- Link in a drone's camera gimbal, from the pan motor above to the roll motor behind the camera.
- Datum: the point where the motor axes cross; x rearward, y up; mm.
- Pan motor's turning flange faces down at y = 92 on the axis x = 0. Roll motor's fixed face looks rearward at x = 102 on the axis y = 0.
- Both motors are 40 across, with four M3 threads at (±10, ±10). The roll motor is 22 long, its first 14 fixed, and has two cable sockets 14 from its axis in the fixed face.
- A cable runs from the pan axis to the roll motor and must be protected.
- The camera must roll 30° each way, and further if there is room. It reaches 77 to one side, where it stands up to 46 above the roll axis when tilted. Near the middle its eyecup comes up to 64.
- Load: about 1.2 kg hung from the roll motor, 3 g on landing. Sag blurs the aim.
- Rain. 8,000 a year.

The link has to reach round the camera, carry a cable and stay stiff. An open channel does all three and can be die-cast in A380; a screwed-on cover closes it once the cable is in.

Each end is a cup, 46 mm across; the lower one shrouds its motor. Bosses inside take four M3 screws from behind. The roll motor's cup has two 10 mm holes through which its cable sockets are reached; rubber plugs then close them against rain.

Between the cups runs a bent channel, 16 mm wide and 10 to 12 mm deep in the plane of the bend, with a slanted stretch instead of a square corner. Jolted sideways, the hung camera twists it, and an open section is weak in twist, so its floor is 5 mm thick while the walls are about 1.6 mm. I estimate up to 130 MPa in a 3 g landing. That is close to A380's yield and must be tested.

Where the channel enters the cups, the cover leaves a slot open in each cup's wall, about 11 mm long and 7 mm wide in the upper cup, 9 mm in the lower. Left open, they would let rain in to the motors. So once the cable is in and the cover is on, both slots are filled with silicone sealant over a backing of closed-cell foam. The cover goes on first because its end is one edge of each slot. The sealant is a neutral-cure one, which doesn't corrode the motors' contacts. To change the cable, it is cut out and renewed.

The upper cup's lower edge has a 6 mm bevel, which gives the rolling camera more room. At 30° of roll the camera's long side keeps about 16 mm from it. The eyecup passes about 15 mm under the cup.

The model, in CadQuery:

```python
"""Pan arm."""

import math
import cadquery as cq

CAST_WALL = 2
CLEAR = {2: 2.4, 2.2: 2.6, 2.5: 2.9, 2.9: 3.3, 3: 3.4, 4: 4.3}  # clearance holes
SERVO_STATOR = 14
SERVO_L = 22
SERVO_SCREWS = [(x, y) for x in (-10, 10) for y in (-10, 10)]
SERVO_PORTS = [(0, 14), (0, -14)]
ACCESS_D = 10
PAN_FACE = 92
ROLL_FACE = 80
CUP_R = 23
CUP_DEPTH = 11
CUP_SEAT = 6
LINK_W = 12
LINK_HALF = 8
LINK_FLOOR = 5  # of each link's open channel, which the camera twists
PAN_BEVEL = 6  # round the pan arm's upper cup, past which the camera's corner swings
Z = cq.Vector(0, 0, 1)


def tan(degrees):
    return math.tan(math.radians(degrees))


def outline(sketch, corners, inset=0):
    """A closed wire through clockwise corners (x, y) or (x, y, radius), moved inward by inset."""
    points = [cq.Vector(*c[:2]) for c in corners]
    for k, corner in enumerate(corners):
        into = (points[k] - points[k - 1]).normalized()
        out = (points[(k + 1) % len(points)] - points[k]).normalized()
        mitre = Z.cross(into + out) * (1 / (1 + into.dot(out)))
        tip = points[k] - mitre * inset
        if len(corner) > 2:
            side = math.copysign(1, into.cross(out).z)
            radius = corner[2] + inset * side
            centre = tip + mitre * radius * side
            start, middle, end = [
                (centre - way * radius * side).toTuple()[:2]
                for way in (Z.cross(into), mitre.normalized(), Z.cross(out))
            ]
            sketch = sketch.lineTo(*start).threePointArc(middle, end)
        elif k == 0:
            sketch = sketch.moveTo(tip.x, tip.y)
        else:
            sketch = sketch.lineTo(tip.x, tip.y)
    return sketch.close()


def drafted(corners, z0, z1, draft=1, inset=0):
    """The outline drawn from z0 to z1, narrowing by the draft."""
    near = outline(cq.Workplane("XY", origin=(0, 0, z0)), corners, inset)
    far = near.workplane(offset=z1 - z0)
    return outline(far, corners, inset + abs(z1 - z0) * tan(draft)).loft(ruled=True)


def turned(profile, plane):
    """A closed profile of corners (radius, z), revolved about the plane's normal."""
    section = cq.Plane(origin=plane.origin, xDir=plane.xDir, normal=plane.yDir * -1)
    return outline(cq.Workplane(section), profile).revolve(360, (0, 0, 0), (0, 1, 0))


def link_plan(rotor, stator, knee, start=15):
    """The bent channel between a link's two cups."""
    top, back = rotor - 0.5, stator + CUP_DEPTH - 0.5
    return [
        (start, top),
        (knee + 3, top, 16),
        (back, 34, 16),
        (back, start),
        (back - LINK_W, start),
        (back - LINK_W, 30, 6),
        (knee - 3, top - LINK_W + 2, 6),
        (start, top - LINK_W + 2),
    ]


def link_screws(rotor, stator, knee):
    """The cover's screws stand on the inner wall of the slanted stretch."""
    a, b = (cq.Vector(*c[:2]) for c in link_plan(rotor, stator, knee)[5:7])
    return [(a + (b - a) * f - Z.cross((b - a).normalized()) * 3).toTuple()[:2] for f in (0.15, 0.85)]


def cup_corner(r, z, radius, bevel):
    return [(r, z + bevel, radius), (r - bevel, z, radius)] if bevel > 0 else [(r, z, radius)]


sizes = (PAN_FACE, ROLL_FACE + SERVO_L, 52)
rotor, stator, _ = sizes

# Each cup's plane looks from the motor's seat toward the motor, with the length of its skirt and its bevel
cups = [
    (cq.Plane(origin=(0, rotor, 0), xDir=(-1, 0, 0), normal=(0, 1, 0)), -0.3, PAN_BEVEL),
    (cq.Plane(origin=(stator, 0, 0), xDir=(0, -1, 0), normal=(-1, 0, 0)), SERVO_STATOR - 1, 0),
]

part = drafted(link_plan(*sizes), 0, LINK_HALF, 1.5).union(drafted(link_plan(*sizes), 0, -LINK_HALF, 1.5))

for plane, skirt, bevel in cups:
    cup = turned(
        [(0, skirt), (CUP_R, skirt), *cup_corner(CUP_R, 0.6 - CUP_DEPTH, 1.6, bevel), (0, -CUP_DEPTH)],
        plane,
    )
    room = turned(
        [
            (0, skirt + 1),
            (CUP_R - 1.8, skirt + 1),
            *cup_corner(CUP_R - 2.5, 3 - CUP_DEPTH, 1, bevel - CAST_WALL),
            (0, 2 - CUP_DEPTH),
        ],
        plane,
    )
    bosses = (
        cq.Workplane(plane)
        .workplane(offset=2 - CUP_DEPTH)
        .pushPoints(SERVO_SCREWS)
        .circle(8 / 2)
        .extrude(CUP_DEPTH - 2, taper=2)
    )
    part = part.union(cup).cut(room).union(bosses)

# The cable channel, and the slots above it where it breaks into the cups; the slots are sealed once the cover is on
hollow = link_plan(*sizes, start=14)
part = part.cut(drafted(hollow, LINK_HALF, LINK_FLOOR - LINK_HALF, 1.5, inset=1.6))
part = part.cut(drafted(hollow, LINK_HALF, CUP_R + 1, -1.5, inset=1.6))

screw_bosses = (
    cq.Workplane("XY", origin=(0, 0, 1 - LINK_HALF))
    .pushPoints(link_screws(*sizes))
    .circle(5 / 2)
    .extrude(2 * LINK_HALF - 1, taper=1)
)
screw_holes = (
    cq.Workplane("XY", origin=(0, 0, LINK_HALF - 7))
    .pushPoints(link_screws(*sizes))
    .circle(2 / 2)
    .extrude(7)
)
part = part.union(screw_bosses).cut(screw_holes)

for plane, _, _ in cups:
    back = cq.Workplane(plane).workplane(offset=-CUP_DEPTH)
    part = part.cut(back.pushPoints(SERVO_SCREWS).circle(CLEAR[3] / 2).extrude(CUP_DEPTH))
    back = cq.Workplane(plane).workplane(offset=-CUP_DEPTH)
    part = part.cut(back.pushPoints(SERVO_SCREWS).circle(6 / 2).extrude(CUP_DEPTH - CUP_SEAT))

ports = (
    cq.Workplane(cups[1][0])
    .workplane(offset=-CUP_DEPTH)
    .pushPoints(SERVO_PORTS)
    .circle(ACCESS_D / 2)
    .extrude(CUP_DEPTH - CUP_SEAT)
)

result = part.cut(ports)
```
